A laboratory analyzer has two turntables, each on a vertical spindle in two 6002 bearings (15 × 32 × 9). This part holds the bearings above a drive plate. Datum: the spindle axis and the plate's top face, z up.

- The upper bearing's top face lies at z 81. The lower bearing starts at z −1.5, standing 1.5 mm deep in the plate, which it centres on. A loose spacer, 31.9 across, keeps the outer rings apart.
- The plate has three M4 threads at 26 mm radius, at 90°, 210° and 330°.
- The spindle is 20 across from z 81 to 86, where a turning hub begins.
- A fixed bowl surrounds the part. Its rubber seal, free bore 41, must grip a round 42 across from z 72 to 78.
- Load: 40 N of weight, and 73 N of belt pull at z −24.
- Condensate may run down the outside.
- 1,000 a year.

Both bearings must share one axis, so I give them a single 32 mm bore, cut from the foot in one chucking. It ends at z 81 under a 3 mm lip, which stops the upper outer ring. The lip's 24 mm mouth clears the 20 mm spindle by 2 mm all round. The top at z 84 stays 2 mm below the hub.

The seal asks for 42 mm outside, which leaves a 5 mm wall, plenty for a lower bearing load of 73 × 100.5 / 73.5 = 100 N. I keep that diameter from flange to top.

The flange is 62 across and 6 thick. M4 cap heads, 7 across at 26 mm radius, then clear the body and the rim by 1.5 mm each. A 0.5 mm chamfer at the foot leads the bearings in.

Aluminium 6061 bar turns quickly and does not rust under condensate.

CAD program (CadQuery, mm):

```python
"""Spindle housing."""

import cadquery as cq

CLEAR = {3: 3.4, 4: 4.5, 6: 6.6}

B6002 = (15, 32, 9)
HOUSING_H, HOUSING_LIP, HOUSING_D = 84, 3, 42
HOUSING_SCREWS = (26, 90, 360, 3)  # radius, start angle, sweep, count


def spin_round(profile):
    """Revolves (radius, z) points about Z."""
    return cq.Workplane("XZ").polyline(profile).close().revolve(360, (0, 0, 0), (0, 1, 0))


def housing_profile(bearing, body, flange, flange_t, height, lip, mouth):
    seat = bearing[1] / 2
    outside = [(seat + 0.5, 0), (flange / 2, 0), (flange / 2, flange_t), (body / 2, flange_t), (body / 2, height - 0.5), (body / 2 - 0.5, height)]
    return outside + [(mouth / 2, height), (mouth / 2, height - lip), (seat, height - lip), (seat, 0.5)]


TABLE_HOUSING = housing_profile(B6002, HOUSING_D, 62, 6, HOUSING_H, HOUSING_LIP, 24)

screw_holes = cq.Workplane("XY").polarArray(*HOUSING_SCREWS).circle(CLEAR[4] / 2).extrude(6)
housing = spin_round(TABLE_HOUSING).cut(screw_holes)

result = housing
```
